Four identical legs hold a coat rack's square post off the floor, so we need 40,000 a year. Measure from the post's axis and the floor.

Each leg fits a groove in a post face. The groove is 22.3 mm wide, its floor is 26.5 mm from the axis, and the post's face is at 32.5 mm. It runs from the post's bottom end at 375 mm up to a closed end at 483 mm, which should rest on the leg.

Two M6 × 40 connector bolts with 15 mm heads enter the post horizontally at heights of 405 and 449 mm. The threads in the post run from 4 to 13.5 mm behind the groove's floor, and at least 8 mm must engage. The holes there end at 14.5 mm.

The toe must stand 250 to 350 mm from the axis. On an uneven floor it takes 130 N upwards. Floors are hard and sometimes wet.

Beech board, 22 mm thick, slides into the groove with 0.3 mm to spare. The outline is routed and the long edges are rounded by 2 mm. The grain runs 14° off upright, nearly along the neck, where bending is worst.

The toe reaches 301.5 mm and bears on the floor at 290 mm, both well inside the allowed range. Bare end grain on the floor draws up water and can slide, so the sole stops 5 mm above it and stands on a rubber foot, 18 mm across and 5 mm high. The sole is flat and square to the mounting edge, so four equal feet keep the post upright. It is sealed once the foot's pilot hole is drilled. A 3.5 × 16 mm stainless countersunk screw holds the foot, with its head sunk 2 mm into the rubber, clear of the floor, and 13 mm in the wood.

Both bolts pass edgewise through the neck. Their heads sit on spot faces 53 and 54 mm from the axis, so one bolt length serves both and 9.5 and 8.5 mm of thread engage. The 15.5 mm counterbores leave just over 3 mm of wood on each side.

The weakest section is at the lower 6.6 mm hole, where 15.4 × 26.5 mm remains. With the load on the foot, it sees 130 × 250 / 1,800 = 18 MPa. Beech bears about 100 MPa along the grain and perhaps half that at this slope.

The part in OpenSCAD (millimetres):

```openscad
// Leg.

$fn = 96;

SPREAD = 603;
EASE = 2;  // radius on the long edges of posts and legs
POST = 65;
POST_Z = 375;
HOUSING = 6;
BOLT_Z = [30, 74];
LEG_T = 22;
LEG_TOP = 483;
HEEL = 172;
FOOT_X = 290;  // rubber foot screwed under the sole: place, height
FOOT_H = 5;
FOOT_PILOT = 2.5;  // hole for its screw; seal the sole after drilling
FOOT_DEPTH = 14;
LEG_X = POST / 2 - HOUSING;  // mounting edge
LEG_FRONT = [[LEG_X, LEG_TOP], [74, LEG_TOP], [51, 423], [76, 263], [SPREAD / 2, 24], [SPREAD / 2, FOOT_H]];
LEG_FRONT_R = [24, 90, 400, 30];  // lobe, notch, sweep, toe
LEG_BACK = [[HEEL, FOOT_H], [134, 98], [38, 273], [LEG_X, POST_Z]];
LEG_BACK_R = [570, 500];
BOLT_SEAT = [53, 54];  // spot faces under the bolt heads
BOLT_HOLE = 6.6;  // clear an M6 connector bolt and its head
BOLT_BORE = 15.5;
BOLT_LENGTH = 40;

ARC_STEPS = 24;  // facets per rounded corner
EASE_STEPS = 8;  // facets across an eased edge
EPS = 0.01;

// outline (x, z), clockwise: front, sole, back, mounting edge
OUTLINE = concat(LEG_FRONT, LEG_BACK);
OUTLINE_R = concat([0], LEG_FRONT_R, [0, 0], LEG_BACK_R, [0]);
SOLE = len(LEG_FRONT) - 1;  // sides of the outline, by their first point
MOUNTING = len(OUTLINE) - 1;

function unit(v) = v / norm(v);
function direction(i) = unit(OUTLINE[(i + 1) % len(OUTLINE)] - OUTLINE[i]);

// ease the long edges, but not the sole or the mounting edge
function side_inset(i, inset) = i == SOLE || i == MOUNTING ? 0 : inset;

// sharp corner between sides u and v, moved inwards by a and b
function sharp_corner(p, u, v, a, b) = [p + (b * u - a * v) / cross(u, v)];

// arc between sides u and v; the inset keeps its centre
function round_corner(p, u, v, r, inset) =
    let (
        turn = atan2(cross(u, v), u * v),
        side = turn < 0 ? 1 : -1,  // 1 for outer corners, -1 for inner ones
        normal = side * [u[1], -u[0]],
        centre = p - u * r * tan(abs(turn) / 2) + normal * r,
        start = atan2(-normal[1], -normal[0])
    )
    [for (k = [0 : ARC_STEPS])
        let (a = start + turn * k / ARC_STEPS)
        centre + (r - side * inset) * [cos(a), sin(a)]];

function leg_outline(inset) = [
    for (i = [0 : len(OUTLINE) - 1])
        let (
            before = (i + len(OUTLINE) - 1) % len(OUTLINE),
            u = direction(before),
            v = direction(i)
        )
        each OUTLINE_R[i] > 0
            ? round_corner(OUTLINE[i], u, v, OUTLINE_R[i], inset)
            : sharp_corner(OUTLINE[i], u, v, side_inset(before, inset), side_inset(i, inset))
];

module leg_blank() {
    // [y, inset] of each section through the thickness
    half = [for (k = [0 : EASE_STEPS])
        let (a = 90 * k / EASE_STEPS)
        [LEG_T / 2 - EASE + EASE * cos(a), EASE * (1 - sin(a))]];
    sections = concat(
        [for (s = half) [-s[0], s[1]]],
        [for (k = [EASE_STEPS : -1 : 0]) half[k]]
    );
    n = len(leg_outline(0));
    last = len(sections) - 1;

    polyhedron(
        points = [for (s = sections) for (p = leg_outline(s[1])) [p[0], s[0], p[1]]],
        faces = concat(
            [[for (i = [0 : n - 1]) i]],
            [[for (i = [n - 1 : -1 : 0]) last * n + i]],
            [for (j = [0 : last - 1]) for (i = [0 : n - 1])
                let (a = j * n + i, b = j * n + (i + 1) % n)
                each [[b, a, a + n], [b, a + n, b + n]]]
        ),
        convexity = 6
    );
}

module bolt(seat, z) {
    translate([seat - BOLT_LENGTH, 0, z])
        rotate([0, 90, 0])
            cylinder(d = BOLT_HOLE, h = BOLT_LENGTH + EPS);
    translate([seat, 0, z])
        rotate([0, 90, 0])
            cylinder(d = BOLT_BORE, h = BOLT_LENGTH);
}

module leg() {
    difference() {
        leg_blank();

        for (i = [0 : len(BOLT_Z) - 1])
            bolt(BOLT_SEAT[i], POST_Z + BOLT_Z[i]);

        // pilot hole for the foot's screw
        translate([FOOT_X, 0, FOOT_H - EPS])
            cylinder(d = FOOT_PILOT, h = FOOT_DEPTH + EPS);
    }
}

leg();
```
